The spindle sets the stroke of a hand pipette. Turned by the button, it climbs or sinks in a nut; pressed, it carries nut and piston down. Heights are from the resting nut's top.

- Nut: M5 x 0.8, 10 mm high, acetal; 16 turns between end stops, which users will force.
- Button stem: its lower face is the low stop, at 0. Its 3.7 mm bore, 9 mm deep, ends at a 3.6 mm floor with a 2.4 mm hole, open from above. It must neither slip nor pull off. Fully pressed, its face stands at -6.6 mm.
- Counter wheel: a hexagonal socket, 6.2 mm across flats, from -37.6 to -31.2 mm. Always driven, also while the spindle slides. Below is a 7.5 mm tube.
- Piston head: 51.4 mm below the stem's face, sprung up with 4 to 8 N; nose 2.8 mm across.

Room temperature; 50,000 a year.

Drawn hexagon bar, 6 mm across flats, already has the faces that drive the counter, so only the rest is turned. Free-cutting brass takes fine threads cleanly and runs well in acetal.

- **Hexagon:** 28.6 mm long. At the high stop its end is still 1 mm below the socket, and fully pressed its shoulder is 1.8 mm above it, so the drive is never lost. That shoulder is also the high stop against the nut.
- **Thread:** M5 x 0.8. A relief, 3.8 mm across and 1.6 mm long, lets it finish short of the shoulder, so the nut can land squarely.
- **Top end:** a knurl, 3.8 mm across and 9 mm long, presses into the 3.7 mm bore and carries the torque. Forcing the dial at the low stop pulls at the stem, so the end is tapped M2, 5.2 mm deep, for a screw through the stem's floor.
- **Foot:** a 3 mm hole, 4 mm deep, centres the piston head.

CAD program (CadQuery, mm):

```python
"""Spindle, upright, with its foot at z = 0 and the button stem's face at z = 51.4.

SHELF_Z (the resting nut's top, the brief's 0), FOOT_Z and STEM_Z count from the handle's lower end, with the dial at 100 µL.
"""

import math

import cadquery as cq

THREAD_D = 5
LEAD = 0.8
LEAST, READING, MOST, PER_TURN = 50, 100, 200, 10
RISE, SINK = (MOST - READING) / PER_TURN * LEAD, (READING - LEAST) / PER_TURN * LEAD
OVERRUN = LEAD / 2  # the stops lie half a turn beyond each end of the scale
SHELF_Z = 92.5
NUT_H, HEX_AF, FOOT_Z, FOOT_D, FOOT_DEPTH = 2 * THREAD_D, 6, 45.5, 3, 4
KNURL_D, KNURL_L, RELIEF_D, RELIEF_L = 3.8, 9, 3.8, 1.6  # a diamond knurl, drawn plain
HEX_L = SHELF_Z - NUT_H - RISE - OVERRUN - FOOT_Z
STEM_Z = SHELF_Z + SINK + OVERRUN
SCREW_D = 2
TAP_L = 5.2
TAP_DRILL = (1.6, 6.4)
PRESS_LEAD = (0.25, 0.7)
HEX_LEAD = (0.7, 0.7)


def half_section(*points):
    """A profile to be revolved, of corners (radius, height)."""
    return cq.Workplane("XZ").polyline(points).close()


seat, r, neck, knurl, hex_r = STEM_Z - FOOT_Z, THREAD_D / 2, RELIEF_D / 2, KNURL_D / 2, HEX_AF / 2
top, (drill, deep) = seat + KNURL_L, TAP_DRILL

hex_lead = half_section(
    (hex_r + 0.5 - HEX_LEAD[0], 0), (HEX_AF, 0), (hex_r + 0.5, HEX_LEAD[1])
).revolve(360, (0, 0), (0, 1))
stem = half_section(
    (0, HEX_L), (neck, HEX_L), (neck, HEX_L + RELIEF_L), (r, HEX_L + RELIEF_L), (r, seat - r + knurl), (knurl, seat),
    (knurl, top - PRESS_LEAD[1]), (knurl - PRESS_LEAD[0], top), (SCREW_D / 2, top), (SCREW_D / 2, top - TAP_L),
    (drill / 2, top - TAP_L), (drill / 2, top - deep), (0, top - deep - 0.3 * drill),
).revolve(360, (0, 0), (0, 1))
foot = half_section(
    (0, 0), (FOOT_D / 2, 0), (FOOT_D / 2, FOOT_DEPTH), (0, FOOT_DEPTH + 0.3 * FOOT_D)
).revolve(360, (0, 0), (0, 1))

spindle = (
    cq.Workplane("XY")
    .polygon(6, HEX_AF / math.cos(math.pi / 6))
    .extrude(HEX_L)
    .cut(hex_lead)
    .union(stem)
    .cut(foot)
)

result = spindle
```
